A fibre cable's outer jacket and aramid yarn end partway along it, and its inner cable runs on to a plug. A pulling sleeve grips the cable at this step when it is drawn into a building. The part takes the pull from the yarn.

- Outer jacket: 4.5 mm diameter. Inner cable: 3 mm, on the same axis, uncut.
- Pull: 400 N from the yarn to the part's outside. The fibres inside must not be squeezed.
- At least 20 mm of loose yarn is available beyond the jacket's end.
- A heat-shrink sleeve with an 8 mm supplied bore must pass over the part.
- The cable is straight for 38 mm here; the part must stay within that.
- Indoors, 0 to 60 °C, flame-retardant.
- 20,000 a year.

Crimping the yarn straight onto the inner cable would squeeze the fibres, so the yarn is potted in epoxy inside a cup. The cup is 30 mm long and 7.4 mm outside, which lets the 8 mm sleeve pass.

It is 28.5 mm deep: enough for 8 mm of jacket and 20 mm of spread yarn. A 1.5 mm floor with a 3.1 mm hole centres the inner cable and dams the epoxy. A 1.6 mm port near the floor lets the cup be filled from below, standing upright, until the mouth is full. Tape then closes the port until the epoxy has set; left open, it would drain the cup. The tape comes off before the heat-shrink sleeve goes on.

It is injection moulded in flame-retardant glass-filled PBT. One core leaves by the mouth, so the bore opens from 5.4 to 5.9 mm. The thinnest wall, at the mouth, has a section of 15.7 mm²: 400 N gives 25 MPa. The taper opens toward the pull, so the epoxy's bond carries the load, about 0.8 MPa averaged over the bore. That bond needs a pull test.

The model, in CadQuery:

```python
"""Anchor tube. A cup whose floor centres the inner cable (the tail) and dams the epoxy; held upright, it is filled through its port until the mouth is full."""

from math import radians, tan
import cadquery as cq

DRAFT = 0.5
PLAY = 0.05
SLOPE = tan(radians(DRAFT))
TAIL_D = 3
PORT_D = 1.6
ANCHOR_D = 7.4
ANCHOR_BORE = 5.4
ANCHOR_L = 30
ANCHOR_FLOOR = 1.5
ANCHOR_END = ANCHOR_L / 2 - ANCHOR_FLOOR


def turned(*profile):
    """Revolves an outline of (radius, y) about the axis."""
    return cq.Workplane("XY").polyline(profile).close().revolve(360, (0, 0, 0), (0, 1, 0))


def taper_bore(d, narrow, mouth):
    """A core pin's hole, d across at y = narrow and wider toward y = mouth."""
    return turned((0, narrow), (d / 2, narrow), (d / 2 + SLOPE * abs(mouth - narrow), mouth), (0, mouth))


def anchor_room():
    return taper_bore(ANCHOR_BORE, ANCHOR_END, -ANCHOR_L / 2).union(
        taper_bore(TAIL_D + 2 * PLAY, ANCHOR_L / 2, ANCHOR_END)
    )


port = cq.Workplane("XY").center(0, ANCHOR_END - PORT_D).circle(PORT_D / 2).extrude(ANCHOR_D)

tube = (
    cq.Workplane("XZ")
    .circle(ANCHOR_D / 2)
    .extrude(ANCHOR_L / 2, both=True)
    .cut(anchor_room())
    .cut(port)
)

result = tube
```
